Close the rear of a calorimeter's case with a panel that carries its fan and sockets. Positions are (x, z) from the middle of the lower edge, with x to the right as seen from the front, so to the left from behind; depths run forward from the outer face.

- Cover round it: 197.6 mm wide and 150.8 mm high inside, rounded above z 143.8. Its M3 screws enter from both sides at depth 11, z 40 and 125.
- Floor pan: ends 1.5 mm short of the outer face, with upright sides 20 mm high.
- Inside, a power unit stands on the floor, up to z 32 and from depth 44 on.
- Fan, 80 mm square and 25 deep: M4 threads at a pitch of 71.5. Fingers must be kept out.
- Mains inlet, 24 deep: cut-out 27.5 × 32, screws 40 apart. Nine-pole D-sub socket to IEC 60807.
- M4 earth stud on bare metal.
- 100 a year.

The cover's screws come from the sides, so the panel needs flanges to meet them. It is laser-cut and folded from 1.5 mm DC01 steel, with a 20 mm flange on each side that holds two M3 clinch nuts. The flanges start at z 22, 2 mm above the pan's sides, and stop where the cover's corners begin to round. Between them the plate runs down to z 0 and closes the pan's end, but for a slot of 3.5 mm at each side, too narrow for a finger.

The panel is 197.0 mm wide over its flanges, which leaves 0.3 mm a side, as at the top. At 197.6 mm, just as the cover is inside, its powder coat of 0.06 to 0.1 mm a side would make it 0.12 to 0.2 mm too wide to slide in.

The fan sits at (−35, 90), above the power unit. Its grille is cut into the panel, which saves a separate guard: a 76 mm circle with bars of 2 mm, gaps of 6.5 mm, up to 7.2 mm at the two ends, and one cross tie. About 70 % of the circle stays open.

Inlet, earth stud and socket stand one above another at x 55, clear of the fan, with the stud close to the inlet for a short earth lead. After tumbling and powder coating, a 10 mm land round the stud's hole is faced bare on the inside.

CAD program (build123d, mm):

```python
"""Case back. Its outer face lies at y = 424, and y runs to the rear."""

import math
from functools import cache
from build123d import *

CLEARANCE = {2: 2.4, 2.5: 2.9, 3: 3.4, 4: 4.5, 5: 5.5, 6: 6.6}
COUNTERBORE = {2: 4.2, 2.5: 5, 3: 6, 4: 8}
CLINCH = {3: (4.2, 6.3, 1.5), 4: (5.4, 7.9, 2)}  # self-clinching nuts: hole, across, high
SUNK = 0.3  # a cap screw's head lies this far under the face
WAYS = {"+X": (1, 0, 0), "-X": (-1, 0, 0), "+Y": (0, 1, 0), "-Y": (0, -1, 0), "+Z": (0, 0, 1), "-Z": (0, 0, -1)}
DSUB_PITCH = {9: 25, 15: 33.3}  # IEC 60807 shells E and A
FAN_PITCH = 71.5
GRILLE_D, GRILLE_BARS, GRILLE_BAR, GRILLE_PITCH, GRILLE_TIE = 76, 8, 2, 8.5, 4  # as wide as the fan's throat
INLET_CUT = (27.5, 32)
INLET_PITCH = 40
EARTH_LAND = (10, 0.2)
CASE_W = 200
CASE_H = 152
CASE_L = 424
CASE_T = 1.2
CASE_R = 7
CHASSIS_T = 1.5
CHASSIS_H = 20
CASE_IN = CASE_W - 2 * CASE_T
BACK_W = CASE_IN - 0.6  # over the flanges; leaves room for the powder coat
CASE_REAR_SCREWS = [(CASE_L - 11, 40), (CASE_L - 11, 125)]
CASE_FAN, CASE_INLET, CASE_SERIAL, CASE_EARTH = (-35, 90), (55, 60), (55, 110), (55, 85)


def both(width, middle=0):
    return middle - width / 2, middle + width / 2


def on_x(x, points):
    return [(x, y, z) for y, z in points]


def on_y(y, points):
    return [(x, y, z) for x, z in points]


def facing(way, points):
    """Places whose z points that way."""
    turn = {"+X": (0, 90, 0), "-X": (0, -90, 0), "+Y": (-90, 0, 0), "-Y": (90, 0, 0), "+Z": (0, 0, 0), "-Z": (180, 0, 0)}[way]
    return [Location(point, turn) for point in points]


def rect(us, vs, r=0, mode=Mode.ADD):
    with Locations((sum(us) / 2, sum(vs) / 2)):
        size = abs(us[1] - us[0]), abs(vs[1] - vs[0])
        RectangleRounded(*size, r, mode=mode) if r else Rectangle(*size, mode=mode)


def shape(points, mode=Mode.ADD):
    area = sum(a[0] * b[1] - b[0] * a[1] for a, b in zip(points, points[1:] + points[:1]))
    Polygon(*(points if area > 0 else points[::-1]), align=None, mode=mode)


def drawn_out(sketch, axis, span, mode=Mode.ADD):
    """Extrudes a sketch in (y, z), (x, z) or (x, y) along X, Y or Z."""
    plane = {"X": Plane.YZ.offset(min(span)), "Y": Plane.XZ.offset(-max(span)), "Z": Plane.XY.offset(min(span))}[axis]
    extrude(plane * sketch, amount=abs(span[1] - span[0]), dir=plane.z_dir, mode=mode)


def block(xs, ys, zs, r=0, axis="Z", mode=Mode.ADD):
    """A block whose edges along the axis are rounded."""
    us, vs, span = {"X": (ys, zs, xs), "Y": (xs, zs, ys), "Z": (xs, ys, zs)}[axis]
    with BuildSketch(mode=Mode.PRIVATE) as outline:
        rect(us, vs, r)
    drawn_out(outline.sketch, axis, span, mode)


def pocket(xs, ys, zs, r=0, axis="Z"):
    block(xs, ys, zs, r, axis, Mode.SUBTRACT)


def bore(way, points, d, depth):
    with Locations(*facing(way, points)):
        Cylinder(d / 2, depth, align=(Align.CENTER, Align.CENTER, Align.MAX), mode=Mode.SUBTRACT)


def countersink(way, points, d):
    with Locations(*facing(way, points)):
        Cone(0.4, d / 2, d / 2 - 0.4, align=(Align.CENTER, Align.CENTER, Align.MAX), mode=Mode.SUBTRACT)


def screw_holes(way, points, size, depth, head=None):
    """Clearance holes; head: "cone" for ISO 10642, "cap" for a sunk ISO 4762."""
    bore(way, points, CLEARANCE[size], depth)
    if head == "cone":
        countersink(way, points, 2.24 * size)
    if head == "cap":
        bore(way, points, COUNTERBORE[size], size + SUNK)


def channel_profile(width, base, tip, t, r):
    """A U of sheet: the outside of its floor lies at base, its flanges end at tip."""
    s = math.copysign(1, tip - base)
    with BuildSketch(mode=Mode.PRIVATE) as section:
        rect(both(width), (base, tip + s * 60), r + t)
        rect(both(width - 2 * t), (base + s * t, tip + s * 60), r, Mode.SUBTRACT)
        rect(both(width + 2), (tip, tip + s * 61), mode=Mode.SUBTRACT)
    return section.sketch


def d_shell(width, high, r, up=1):
    """The outline of a D-sub shell, whose flanks lean 10 degrees."""
    x, y = width / 2 - r, high / 2 - r
    narrow = x - 2 * y * math.tan(math.radians(10))
    with BuildSketch(mode=Mode.PRIVATE) as outline:
        shape([(x, up * y), (-x, up * y), (-narrow, -up * y), (narrow, -up * y)])
        offset(amount=r)
    return outline.sketch


def dsub_screws(x, poles):
    return [x - DSUB_PITCH[poles] / 2, x + DSUB_PITCH[poles] / 2]


def dsub_seat(x, z, poles, ys):
    """The cut-out of IEC 60807: 20.5 or 28.8 by 11.4."""
    drawn_out(Pos(x, z) * d_shell(DSUB_PITCH[poles] - 4.5, 11.4, 2.8), "Y", ys, Mode.SUBTRACT)
    bore("+Y", [(at, ys[1], z) for at in dsub_screws(x, poles)], 3.2, ys[1] - ys[0])


FAN_HOLES = [(x, y) for x in both(FAN_PITCH) for y in both(FAN_PITCH)]


def fan_seat(way, place, thickness):
    """Grille and screw holes for the fan, in the face at that place."""
    with BuildSketch(mode=Mode.PRIVATE) as openings:
        Circle(GRILLE_D / 2)
        with GridLocations(GRILLE_PITCH, 0, GRILLE_BARS, 1):
            Rectangle(GRILLE_BAR, GRILLE_D, mode=Mode.SUBTRACT)
        Rectangle(GRILLE_D, GRILLE_TIE, mode=Mode.SUBTRACT)
    extrude(place * openings.sketch, amount=thickness, dir=-Vector(WAYS[way]), mode=Mode.SUBTRACT)
    screw_holes(way, [tuple((place * Pos(x, y, 0)).position) for x, y in FAN_HOLES], 4, thickness)


def inlet_seat(x, z, ys, hole):
    pocket(both(INLET_CUT[0], x), ys, both(INLET_CUT[1], z), 1, "Y")
    bore("+Y", [(at, ys[1], z) for at in both(INLET_PITCH, x)], hole, ys[1] - ys[0])


def earth_seat(at, ys):
    """The stud's hole, and its land on the inside, faced after coating."""
    screw_holes("-Y", on_y(ys[0], [at]), 4, ys[1] - ys[0])
    bore("-Y", on_y(ys[0], [at]), *EARTH_LAND)


CASE_FAN_SEAT = facing("+Y", on_y(CASE_L, [CASE_FAN]))[0]


@cache
def make_case_back():
    ys = (CASE_L - CHASSIS_T, CASE_L)
    with BuildPart() as back:
        drawn_out(channel_profile(BACK_W, CASE_L, CASE_L - CHASSIS_H, CHASSIS_T, CHASSIS_T), "Z", (CHASSIS_H + 2, CASE_H - CASE_T - CASE_R))
        block(both(CASE_IN - 10), ys, (0, CASE_H - CASE_T - 0.3), 3, "Y")
        for way, x in zip(("-X", "+X"), both(BACK_W)):
            bore(way, on_x(x, CASE_REAR_SCREWS), CLINCH[3][0], CHASSIS_T)
        fan_seat("+Y", CASE_FAN_SEAT, CHASSIS_T)
        inlet_seat(*CASE_INLET, ys, CLEARANCE[3])
        dsub_seat(*CASE_SERIAL, 9, ys)
        earth_seat(CASE_EARTH, ys)
    return back.part


result = make_case_back()
```
